- Lower half of the case for a toy quadcopter's removable lithium battery. Owners grip it to pull it out; it gets dropped.
- Datum, mm: aircraft's centreline, ground level, y toward the tail.
- Bay: 18.8 wide near the contacts and 19 behind, with a front stop at y = -18. The belly is at z = 3.
- A key on the aircraft, 2.4 wide at x = -2, reaches y = -13.4 and z = 4.6. It must enter a correctly placed pack only.
- Upper half: meets this one at z = 7.8. Screws 1.4 x 4 come down at (±7, -15.7) and (0, 35.1), heads seated at z = 8.8.
- Cell: 16 wide, 7.5 thick, y = -5.4 to 32.1. Its sealed edge projects 2.5 forward at z = 6.95. It can push with 2 N in a hard landing.
- Circuit board: underside at z = 7.8, y = -16.9 to -5.7, with a micro USB socket below its front edge.
- Yearly need: 200,000.

A lithium cell calls for a flame-retardant grade, and dropping calls for a tough one: polypropylene V0, moulded with its parting at the rim.

The tray is 18.6 mm wide with 0.9 mm walls, so the cell has 0.4 mm on each side. The floor is 0.75 mm. Low walls stand 0.2 mm off both ends of the cell, so that a knock doesn't tear it from its soldered tabs. They end at z = 6.9, just under the sealed edge.

A slot 3 mm wide in the floor takes the key with 0.3 mm of clearance. The rounded tail end has no slot, so a reversed pack is stopped there.

Three bosses with 1.1 mm pilots give each screw 3 mm of depth. Ribs hold the board's edges, and the front has an 8.6 mm opening for the USB plug. The inner half of each long wall rises 0.8 mm into the lid and aligns the two. Five ridges underneath, 0.3 mm high, give the thumb a grip.

CAD program (build123d, mm):

```python
"""Pack base."""

import math
from build123d import *

BELLY = 3
DRAFT = 0.6
PACK_X = 9.3
PACK_FRONT = -18
PACK_END = 37.5
PACK_SEAM = 7.8
PACK_CORNER, PACK_FACET = 32, (7.6, 35.3)
PACK_WALL = 0.9
PACK_FLOOR = 0.75
PACK_LAP = 0.8
PACK_SCREWS = [(7, PACK_FRONT + 2.3), (-7, PACK_FRONT + 2.3), (0, PACK_END - 2.4)]
KEY_X = -2
KEY_W = 2.4
KEY_L = 4.6
CELL_L = 37.5
CELL_Y = PACK_FRONT + 12.6
PACK_BOARD_Y = PACK_FRONT + 1.1
PACK_BOARD_X = (4.85, 8.1)
PACK_BOARD_RESTS = (4.7, 8.3)
USB_W, USB_LOW = 8.6, 4.8  # opening for a USB micro-B socket
PILOT = 1.1
BOSS_R = 1.5


def rise(height, angle=DRAFT):
    return abs(height) * math.tan(math.radians(angle))


def outline(points):
    with BuildSketch() as sketch:
        with BuildLine():
            Polyline(*points, close=True)
        make_face()
    return sketch.sketch


def drafted(sketch, z0, z1, draft=DRAFT):
    """The sketch at z0, narrowing by the draft on its way up or down to z1."""
    with BuildPart() as solid:
        extrude(sketch.face(), abs(z1 - z0), taper=draft)
        if solid.part.center().Z * (z1 - z0) < 0:
            mirror(about=Plane.XY, mode=Mode.REPLACE)
    return solid.part.translate((0, 0, z0))


def block(x0, x1, y0, y1, z0, z1, draft=0, radius=0):
    """A box with these sizes at z0. Toward z1 a positive draft narrows it, a negative one widens it."""
    grow = rise(z1 - z0, -draft) if draft < 0 else 0
    with BuildSketch() as plan:
        with Locations(((x0 + x1) / 2, (y0 + y1) / 2)):
            Rectangle(abs(x1 - x0) + 2 * grow, abs(y1 - y0) + 2 * grow)
        if radius:
            fillet(plan.vertices(), radius + grow)
    return drafted(plan.sketch, z1, z0, -draft) if draft < 0 else drafted(plan.sketch, z0, z1, draft)


def turned(points, start=0, end=360):
    """An outline of (radius, z) revolved about z."""
    with BuildPart() as solid:
        revolve(Plane.XZ.rotated((0, 0, start)) * outline(points), Axis.Z, end - start)
    return solid.part


def post(radius, z0, z1, draft=DRAFT):
    """A round post with this radius at z0, narrowing toward z1."""
    return turned([(0, z0), (radius, z0), (radius - rise(z1 - z0, draft), z1), (0, z1)])


def both_sides(solid):
    return [solid, solid.mirror(Plane.YZ)]


def pack_plan(inset=0):
    """Square at the contacts; at the other end two facets and an arc."""
    x, corner, (facet_x, facet_y) = PACK_X - inset, PACK_CORNER - inset / 4, (size - 0.7 * inset for size in PACK_FACET)
    with BuildSketch() as plan:
        with BuildLine():
            Polyline((facet_x, facet_y), (x, corner), (x, PACK_FRONT + inset), (-x, PACK_FRONT + inset), (-x, corner), (-facet_x, facet_y))
            ThreePointArc((-facet_x, facet_y), (0, PACK_END - inset), (facet_x, facet_y))
        make_face()
        fillet(plan.vertices(), 1.2 - inset / 2)
    return plan.sketch


def seam_lap(play=0):
    """The inner half of each long wall rises from the base into the lid."""
    inner = PACK_X - PACK_WALL
    return both_sides(block(inner + 0.02 - 2 * play, inner + PACK_WALL / 2 + play, CELL_Y + 0.3 - play, PACK_CORNER - 1.5 + play, PACK_SEAM - 0.2, PACK_SEAM + PACK_LAP + play))


def key_way():
    """The slot in the pack's floor that takes the frame's key."""
    return block(KEY_X - KEY_W / 2 - 0.3, KEY_X + KEY_W / 2 + 0.3, PACK_FRONT - 2, PACK_FRONT + KEY_L + 0.3, BELLY - 1, USB_LOW + 0.5, radius=0.6)


floor = BELLY + PACK_FLOOR
with BuildPart() as base:
    add(drafted(pack_plan(), PACK_SEAM, BELLY))
    fillet(base.faces().sort_by(Axis.Z)[0].edges(), 0.7)
    add(drafted(pack_plan(PACK_WALL), PACK_SEAM, floor), mode=Mode.SUBTRACT)
    add(seam_lap())
    with Locations(*PACK_SCREWS):
        add(post(BOSS_R + 0.2, PACK_SEAM, floor, -DRAFT))
        add(post(PILOT / 2, PACK_SEAM, floor + 0.1, 0), mode=Mode.SUBTRACT)
    for y in PACK_BOARD_RESTS:
        add(both_sides(block(PACK_BOARD_X[1] - 0.7, PACK_X - 0.5, PACK_BOARD_Y + y - 0.4, PACK_BOARD_Y + y + 0.4, PACK_SEAM, floor, -DRAFT)))
    for y in (CELL_Y - 0.95, CELL_Y + CELL_L + 0.2):  # walls at both ends keep the cell from tearing at its tabs
        add(block(-PACK_X + 0.8, PACK_X - 0.8, y, y + 0.75, PACK_SEAM - 0.9, floor, -DRAFT))
    add(block(-USB_W / 2, USB_W / 2, PACK_FRONT - 1, PACK_FRONT + 1.5, USB_LOW, PACK_SEAM + 1, -DRAFT), mode=Mode.SUBTRACT)
    add(key_way(), mode=Mode.SUBTRACT)
    with Locations((0, 27, BELLY)):
        with GridLocations(0, 2.5, 1, 5):
            Box(10, 1, 0.6)  # thumb grip

result = base.part
```
